The walking robot needs something between its metal foot and the floor, for grip and a softer landing.

Above it lies a flat foot plate, 287 x 121 mm with 23.5 mm corners. Half a millimetre outside that runs the lower edge of a thin plastic shell, level with the plate's underside, 292 x 126 mm outside with 26 mm corners. That edge should not meet the floor. Four sunk screw heads sit 0.3 mm inside the plate's underside. The ankle's height allows 5 mm from the plate to the floor.

In a stumble one foot takes 2.1 kN. Floors are indoor, level and dry: carpet, wood or painted concrete. Left and right feet are alike, so we need 40 a year, and no tool is to be paid for.

A flat piece of rubber grips and keeps metal and plastic off the floor, but it softens a landing only a little. I cut it from 5 mm sheet by laser. At 40 a year a moulded tread would need a tool that the brief rules out.

The outline follows the shell, 292 x 126 mm with 26 mm corners, and not the smaller plate. That way the shell's edge stands on rubber too and never scrapes the floor. The shape is symmetrical, so one outline serves both feet.

Spread over about 36,000 mm², a stumble of 2.1 kN presses with only 0.06 MPa, which sheet rubber takes easily. Solid rubber of 60 Shore A, with a modulus of about 3.6 MPa, then gives at most 0.06 / 3.6 x 5 = 0.08 mm. That dulls the knock of a step, but the foot still takes the blow of a stumble almost in full. So the brief's softer landing is missed, and the sheet must change: 3 mm of closed-cell rubber against the plate and 2 mm of solid rubber on the floor, glued together and cut to the same outline. A grade that gives a quarter of its thickness at 0.06 MPa yields 0.25 x 3 = 0.75 mm, about nine times as much, and the solid layer keeps the grip. Even then the legs must take most of a stumble.

The piece has no holes. It is bonded to the plate, whose sunk screw heads leave the face flat. The price is that the sole has to be peeled off before those screws can be reached.

The model, in CadQuery:

```python
"""Sole."""

import cadquery as cq

FOOT_TOE, FOOT_HEEL, SOLE_T = -226, 66, 5
FOOT_W = 126
FOOT_CORNER = 26

result = (
    cq.Workplane("XY", origin=(0, (FOOT_HEEL + FOOT_TOE) / 2, 0))
    .box(FOOT_W, FOOT_HEEL - FOOT_TOE, SOLE_T, centered=(True, True, False))
    .edges("|Z")
    .fillet(FOOT_CORNER)
)
```
